This arm holds the rear stop of a fixture in which punch pins are ground. Sizes are from the axis of the stop's rod.
- Rod: 3.5 mm in diameter, sliding lengthwise. A 1 mm thick finger hangs from it to 5.85 mm below the axis, its lower edge bevelled over 1.9 mm to 0.2 mm wide. Rod and finger must both slide through the arm.
- An M4 x 12 screw from above locks them, tightened to 1 N m at most. At some settings it bears on the finger's thin toe, 2.15 mm high, which must then be backed from below.
- Body: its flat top is 2.5 mm above the axis. Under the rod it has a 90° vee 8.5 mm deep, with a slot 3.5 mm wide and 10 mm deep in the middle, both from the top.
- An M6 screw in the body, 26.5 mm to the right, holds the arm. The body ends at 47.5 mm.
- The rod must shift 0.25 mm either way sideways.
- Grit and coolant mist.
- 600 a year.

The rod lies below the body's top, so the arm is a flat bar, 10 mm wide and 3.5 mm thick, with a nose that hangs into the vee. It is milled from C45. The nose follows the vee's 45° sides and ends in a keel 2.4 mm wide. In the 3.5 mm slot that leaves the keel's flanks 0.55 mm a side, but the 3.2 mm fillet at its root comes within 0.28 mm of the slot's upper edge. That is enough for the 0.25 mm shift, with only 0.03 mm to spare. A 6.4 mm wide slot round the M6 screw allows the movement.

Rod and finger pass through one keyhole: a 3.6 mm hole with a slot below it that narrows to 0.3 mm. No milling cutter makes that through 10 mm of steel, so it is wire-cut.

The locking screw's hole is blind. It stops 5.6 mm below the rod's axis, above the keyhole's floor, so that the keel backs the toe when the screw presses on it. The hole is wider than the keel and opens both its sides, so only the keel's lowest 1.3 mm is left there. That is too weak. At 1 N m the screw presses with about 2 kN. If the strip takes all of it, spread over the hole's 3.3 mm, the bending moment is 2000 × 3.3 / 12 = 550 N mm and the stress about 900 MPa, where C45 yields at about 340 MPa. The hole must therefore end 10.5 mm below the arm's top, not 11.6 mm, and its thread at 9.5 mm, not 10.5 mm. The screw's chamfered end still reaches the toe, 9.75 mm down, and 2.4 mm of keel is left, stressed to about 320 MPa. The hole's end must be milled flat: the point of a 3.3 mm drill would go 1 mm deeper and leave 1.4 mm. The keel has 1 mm of steel under the keyhole and clears the bottom of the body's slot by 0.6 mm.

CAD program (build123d, mm):

```python
"""Stop arm."""

from math import radians, tan
from build123d import *

BREAK = 0.3
BASE_H = 19
BODY_H = 79.5
ROLLER_UP = 69
ROLLER_Z = BASE_H + ROLLER_UP
ROD_Z = ROLLER_Z + 8
ROD_D = 3.5
FINGER_T = 1
FINGER_H = 5.85
FINGER_PLAY = 0.05
FINGER_LAND = 0.2
FINGER_BEVEL = 12
ROD_HOLE = ROD_D + 0.1
ARM_W = 10
ARM_T = 3.5
ARM_END = 44
ARM_NOSE = 4
KEEL_W, KEEL_TOP, KEEL_BOTTOM, ARM_FILLET = 2.4, -4.2, -6.9, 3.2  # carries the finger against the rod's screw
ROD_TAP = 10.5
ROD_CORE_D = 3.3
ROD_CORE_L = 11.6
ARM_SLOT = (25, 38)
SLOT_W = 6.4
ARM_UNDER = BASE_H + BODY_H - ROD_Z
ARM_TOP = ARM_UNDER + ARM_T


def finger_section(play=0):
    """Across the finger, from the rod's axis down to the ground edge."""
    shoulder = (FINGER_T - FINGER_LAND) / 2 / tan(radians(FINGER_BEVEL)) - FINGER_H
    half = [(FINGER_LAND / 2 + play, -FINGER_H - play), (FINGER_T / 2 + play, shoulder), (FINGER_T / 2 + play, 0)]
    return half + [(-x, z) for x, z in reversed(half)]


def arm_outline():
    side = [(KEEL_W / 2, KEEL_BOTTOM), (KEEL_W / 2, KEEL_TOP), (ARM_NOSE, KEEL_TOP + ARM_NOSE - KEEL_W / 2)]
    with BuildSketch() as outline:
        Polygon(*[(-x, z) for x, z in reversed(side)], *side, (ARM_NOSE, ARM_UNDER), (ARM_END, ARM_UNDER), (ARM_END, ARM_TOP),
                (-ARM_NOSE, ARM_TOP), align=None)
        hollows = [(-KEEL_W / 2, KEEL_TOP), (KEEL_W / 2, KEEL_TOP), (ARM_NOSE, ARM_UNDER)]
        fillet([outline.vertices().sort_by_distance(at)[0] for at in hollows], ARM_FILLET)
    return outline.sketch


with BuildPart() as arm:
    extrude(Plane.XZ * arm_outline(), ARM_W / 2, both=True)
    with BuildSketch():
        SlotCenterPoint((sum(ARM_SLOT) / 2, 0), (ARM_SLOT[0], 0), SLOT_W)
    extrude(amount=ARM_TOP, mode=Mode.SUBTRACT)
    with BuildSketch(Plane.XZ):
        Circle(ROD_HOLE / 2)
        Polygon(*finger_section(FINGER_PLAY), align=None)
    extrude(amount=ARM_W, both=True, mode=Mode.SUBTRACT)
    with Locations((0, 0, ARM_TOP)):
        CounterSinkHole(4 / 2, 4 / 2 + BREAK, ROD_TAP, 90)
        Hole(ROD_CORE_D / 2, ROD_CORE_L)

result = arm.part
```
